We need the large gear of a robot's waist drive, 100 a year. It sits on the input flange of a bought reducer and is driven by the motor's pinion.

Take the flange's face and axis as datum. The flange is 165 across, with a centring spigot of 119.97 that stands 10 high and six M8 threads on a 145 circle. The pinion has 32 teeth, module 2, 20° pressure angle, and is case-hardened. Its axis is 150 away, and its teeth run from 2 below the face to 22 above. A casting closes the space 32 above the face, screw heads included.

The motor peaks at 80 N m in both directions, and the wheel turns at up to 830 rpm in grease. Backlash should stay around 0.2 mm for the pair.

The 150 centre distance and the pinion fix the count at 118 teeth. At 80 N m the tooth force is 80 / 0.032 = 2.5 kN. Over a 20 mm face that gives roughly 750 MPa of contact pressure, too much for a soft wheel against a hard pinion. So it is 16MnCr5, hobbed and case-hardened.

The face is 20 wide, inside the pinion's 24, so the wheel's full width stays in mesh with 2 to spare on each side. With M8 heads on top it stands 28 high and leaves 4 under the casting.

The 120 bore centres the wheel and is ground after hardening, because heat treatment moves it. Its lower edge has a 1 mm lead-in for the spigot. The six holes are 9 mm clearance holes, so they don't fight the bore. Each tooth is 0.1 thinner than nominal; the pinion gives the other half of the backlash. The disc stays flat, which keeps turning and hobbing simple.

The part in CadQuery (millimetres):

```python
"""Waist wheel."""

import math
import cadquery as cq

CLEAR = {3: 3.4, 4: 4.5, 5: 5.5, 6: 6.6, 8: 9, 10: 11, 12: 13.5, 16: 17.5, 20: 22}
LEAD = 1  # lead-in chamfer of seats and spigots


def polar(r, angle):
    return r * math.cos(math.radians(angle)), r * math.sin(math.radians(angle))


MODULE = 2
WHEEL_TEETH = 118
BACKLASH = 0.1
WHEEL_T = 20
WHEEL_BORE = 120


def gear_outline(teeth):
    """An involute spur gear with a tooth on +x."""
    pitch = MODULE * teeth / 2
    base, root, tip = pitch * math.cos(math.radians(20)), pitch - 1.25 * MODULE, pitch + MODULE

    def involute(r):
        a = math.acos(min(base / r, 1))
        return math.tan(a) - a

    def half(r):
        return math.degrees((math.pi * MODULE / 2 - BACKLASH) / (2 * pitch) + involute(pitch) - involute(r))

    outline = cq.Workplane("XY").moveTo(*polar(root, -half(root)))
    for k in range(teeth):
        mid, following = 360 * k / teeth, 360 * (k + 1) / teeth
        rise, fall = [[polar(r, mid + side * half(r)) for r in (root, pitch, tip)] for side in (-1, 1)]
        outline = (
            outline.threePointArc(rise[1], rise[2])
            .lineTo(*fall[2])
            .threePointArc(fall[1], fall[0])
        )
        if k < teeth - 1:
            outline = outline.lineTo(*polar(root, following - half(root)))
    return outline.close()


wheel = gear_outline(WHEEL_TEETH).extrude(WHEEL_T)

# A bore with its lead-in
wheel = wheel.faces(">Z").workplane(origin=(0, 0, WHEEL_T)).hole(WHEEL_BORE)
wheel = wheel.edges(
    cq.selectors.BoxSelector((-65, -65, -1), (65, 65, 1), boundingbox=True)
).chamfer(LEAD)

wheel = (
    wheel.faces(">Z")
    .workplane(origin=(0, 0, WHEEL_T))
    .polarArray(145 / 2, 0, 360, 6)
    .hole(CLEAR[8])
)

result = wheel
```
